An encoder's hub is fixed to a motor shaft, and its body must be kept from turning without being forced sideways. Datum: the shaft's axis.

- Encoder body: two M3 threads at (0, 19) and (0, −19) mm, each in a foot 7 mm across that stands 1 mm proud of the body.
- Fixed support: two M3 threads at (30.5, −8) and (−30.5, 8) mm, in a face that looks toward the encoder's feet, with the mount between them. The support's face is cut back elsewhere.
- The encoder's hub, 14 mm in diameter, turns in the middle at up to 3,500 rpm.
- Shaft run-out 0.02 mm. It may load the encoder's bearings with no more than 1.5 N, in any direction across the axis.
- Stiffness in rotation about the axis: 1,000 N·m/rad or more.
- Room: 96 mm across, dry, up to 82 °C.
- 600 needed each year.

Soft sideways and stiff in rotation is a job for thin legs that bend one way and pull the other. A floating diagonal bar, 7 mm wide, links two pairs of them. One pair runs along x to the encoder, the other along y to the support.

Each leg is 1.5 mm wide and 0.3 mm thick. With 19.4 mm free, a y leg bends at 12EI/L³ = 26 N/mm, so the pair gives 53 N/mm. The x legs leave the diagonal bar further from its ends, so they are about as stiff. Run-out of 0.02 mm then makes about 1 N. Rotation loads the legs along their length, and I estimate 1,200 N·m/rad, to be tested.

The bar widens to a 27 mm eye with a 17 mm bore, which clears the hub by 1.5 mm. Leg roots have 0.8 mm fillets against fatigue, since every turn flexes them. Hard 301 strip is springy and needs no coating. It is laser-cut flat, with no bends and no die to pay for at 600 a year.

The part in build123d (millimetres):

```python
"""Flex mount. Under 60 N/mm across the axis, an estimated 1200 N m/rad about it: from the ends of a floating bar, two thin legs run along x to the encoder and two along y to the support."""

import math
from build123d import *

CLEARANCE = {3: 3.4, 4: 4.5, 6: 6.6, 8: 9}
FLEX_T, FLEX_EYE_D, FLEX_BORE, FLEX_BAR_W, FLEX_LEG_W, FLEX_TAB_D, FLEX_ROOT_R = 0.3, 27, 17, 7, 1.5, 7, 0.8
FLEX_SPAN, FLEX_SHIFT, ENCODER_SPAN = 61, 8, 38


def polar(radius, angle):
    return radius * math.cos(math.radians(angle)), radius * math.sin(math.radians(angle))


def circle_of(pcd, count, start=0):
    return [polar(pcd / 2, start + 360 * k / count) for k in range(count)]


FLEX_HOLES = [(side * FLEX_SPAN / 2, -side * FLEX_SHIFT) for side in (1, -1)]
FLEX_CORNERS = [(side * FLEX_SPAN / 2, side * ENCODER_SPAN / 2) for side in (1, -1)]
ENCODER_HOLES = circle_of(ENCODER_SPAN, 2, 90)

with BuildPart() as mount:
    with BuildSketch() as blank:
        SlotCenterPoint((0, 0), FLEX_CORNERS[0], FLEX_BAR_W)
        Circle(FLEX_EYE_D / 2)
        for corner, tab in zip(2 * FLEX_CORNERS, FLEX_HOLES + ENCODER_HOLES):
            SlotCenterPoint((Vector(corner) + Vector(tab)) / 2, tab, FLEX_LEG_W)
            with Locations(tab):
                Circle(FLEX_TAB_D / 2)
        roots = blank.edges().filter_by(GeomType.LINE).vertices().filter_by(lambda v: min(math.dist((v.X, v.Y), c) for c in FLEX_CORNERS) > FLEX_BAR_W / 2 + 0.01)
        fillet(roots, FLEX_ROOT_R)
        Circle(FLEX_BORE / 2, mode=Mode.SUBTRACT)
        with Locations(*FLEX_HOLES, *ENCODER_HOLES):
            Circle(CLEARANCE[3] / 2, mode=Mode.SUBTRACT)
    extrude(amount=FLEX_T)

result = mount.part
```
